The cast base of a robot arm has a hand opening at the front, through which the swing reducer's grease is drained. It needs a cover against sawdust and offcuts.

- Datum: centre of the opening, which is 156 mm wide and 74 mm high.
- Four M6 threads, 10 mm deep, at ±92 mm across, 41 mm below and 55 mm above the centre.
- The flat cast face round it reaches 69 mm up and, at its top, ±100 mm across; an R14 rounding runs on from there to ±114 mm.
- The base's foot sticks out from 59 mm below the centre, with an R6 fillet between it and the face.
- It comes off for each grease change, with a hand tool.
- No pressure and no grease on it; 40 a year.

Nothing here calls for more than a flat plate: 4 mm S235, cut by laser, 204 × 120 mm with R10 corners. It spans the 74 mm opening without ribs or a bent rim.

The screws sit higher than the opening, so the plate does too. It overlaps the opening by 24 mm at each side, 30 mm at the top and 16 mm at the bottom, where it ends 6 mm above the foot, at the edge of the fillet. That is enough against dust on a cast face, without a gasket. Toward the top the plate's sides pass the flat by up to 1.7 mm, where the rounding falls away by only 0.1 mm.

The four holes are 6.6 mm, which lets M6 screws find threads drilled in a casting.

The model, in CadQuery:

```python
"""Front cover. The origin is the middle of the plate's back, 7 mm above the centre of the opening; x points down, y across and z out of the base."""

import cadquery as cq

CLEAR = {3: 3.4, 4: 4.5, 5: 5.5, 6: 6.6, 8: 9, 10: 11, 12: 13.5, 16: 17.5, 20: 22}

COVER_T = 4

cover = (
    cq.Workplane("XY")
    .rect(120, 204)
    .extrude(COVER_T)
    .edges("|Z")
    .fillet(10)
)

FRONT_SCREWS = cq.Workplane("XY").rarray(96, 184, 2, 2)
cover = cover.cut(FRONT_SCREWS.circle(CLEAR[6] / 2).extrude(COVER_T))

result = cover
```
